A 90 g battery case pushes up into a quadcopter's belly. One catch on each flank holds it, and the user presses both to take it out. x is from the aircraft's middle, z from the ground, y from the catch's middle; mm.

The case has two ribs at y ±17.5, 0.9 thick, each with a slot from x 19.4 to 20.8 and z 25.4 up to a lid at 29.4. A wall at x 18.15 stops the catch before the cells. Over the catch's middle the lid has an opening 11 long, from x 18.15 outward, in which button and hook can stand higher. The case's outside is at about x 23, with an opening 9.9 long from z 27 upward.

The aircraft has a nib from x 21.05 outward, 8 long, between z 31 and 32.3. The catch must snap past it by itself and hold on its top.

A landing at 20 g pulls the battery down: 0.09 x 9.81 x 20 / 2 = 9 N a catch. It is used at every flight. 120,000 a year.

One springy piece can be button, spring and hook together. Acetal stands repeated bending, so the catch is a moulded leaf, 37 long, 3.9 high and 1.2 thick, with its ends in the two slots.

The hook lies 1.0 over the nib. The leaf can move 1.35 before it meets the wall, so it clears with 0.35 to spare and can't be overbent. On a span of 35 that strains it by 0.8% if it bends evenly, and by 1.5% if the button keeps the middle stiff. The truth lies between, and first samples should be cycled.

The hook's top slopes, so pushing the battery in bends the leaf aside. In a landing the 9 N bends the leaf on edge: 4.5 x 12.9 = 58 N mm beside the button, or 19 MPa.

The button is 9.2 long and stands out to x 24.8, proud of the case even when pressed. Its two grooves run lengthwise, across the pull that takes the battery out, so they give the finger a hold against slipping down. Upright grooves would lie in line with that pull, and only keep the finger from slipping along the flank. Each is 1.1 wide and 0.55 deep; 1.5 apart, the two take up 2.6 of the button's height of 3.2.

CAD program (FreeCAD, mm):

```python
"""Battery catch. A leaf held at both ends; pressing the ribbed button draws the hook off the bay's nib."""

import math
import FreeCAD as App
import Part
from FreeCAD import Vector

DRAFT = 1.0
CATCH_BUTTON = (9.2, 24.8)
CATCH_Z = (27.2, 30.4)
LEDGE_Z = 29.4
LEAF_L = 37
LEAF_X = (19.5, 20.7)
LEAF_Z = 25.4
NIB = (21.05, 32.3)
HOOK = 1


def tan(degrees):
    return math.tan(math.radians(degrees))


def outline(w, l, z, x, r):
    """A rounded oblong across x, w along y and l along z, centred on y = 0 and the given z."""
    corners = []
    for sy, sz, start in ((1, 1, 0), (-1, 1, 90), (-1, -1, 180), (1, -1, 270)):
        cy, cz = sy * (w / 2 - r), z + sz * (l / 2 - r)
        angles = [math.radians(start + turn) for turn in (0, 45, 90)]
        corners.append([Vector(x, cy + r * math.cos(a), cz + r * math.sin(a)) for a in angles])
    edges = []
    for corner, following in zip(corners, corners[1:] + corners[:1]):
        edges.append(Part.Arc(*corner).toShape())
        edges.append(Part.LineSegment(corner[2], following[0]).toShape())
    return Part.Wire(edges)


def prism(points, along):
    return Part.Face(Part.makePolygon(points + points[:1])).extrude(along)


(x0, x1), (width, out), top = LEAF_X, CATCH_BUTTON, NIB[1] + 2.2
middle, height = sum(CATCH_Z) / 2, CATCH_Z[1] - CATCH_Z[0]

leaf = [
    Part.makeBox(x1 - x0, w, z - LEAF_Z, Vector(x0, -w / 2, LEAF_Z))
    for w, z in ((LEAF_L, LEDGE_Z - 0.1), (width, CATCH_Z[1]), (7, top))
]
catch = leaf[0].multiFuse(leaf[1:]).removeSplitter()

inset = (out - x1) * tan(DRAFT)
button = Part.makeLoft([
    outline(width, height, middle, x1, 0.5),
    outline(width - 2 * inset, height - 2 * inset, middle, out, 0.5 - inset),
], True, True)
catch = catch.fuse(button).removeSplitter()

# grooves lengthwise, across the pull that takes the battery out
for z in (middle - 0.75, middle + 0.75):
    x = out + 0.1
    groove = prism([
        Vector(x + 0.65, -width, z),
        Vector(x, -width, z + 0.65),
        Vector(x - 0.65, -width, z),
        Vector(x, -width, z - 0.65),
    ], Vector(0, 2 * width, 0))
    catch = catch.cut(groove)

hook = prism([
    Vector(x1, -3.5, NIB[1] + 0.05),
    Vector(NIB[0] + HOOK, -3.5, NIB[1] + 0.05),
    Vector(NIB[0] + HOOK, -3.5, NIB[1] + 0.5),
    Vector(x1, -3.5, top),
], Vector(0, 7, 0))

result = catch.fuse(hook).removeSplitter()
Part.show(result)
```
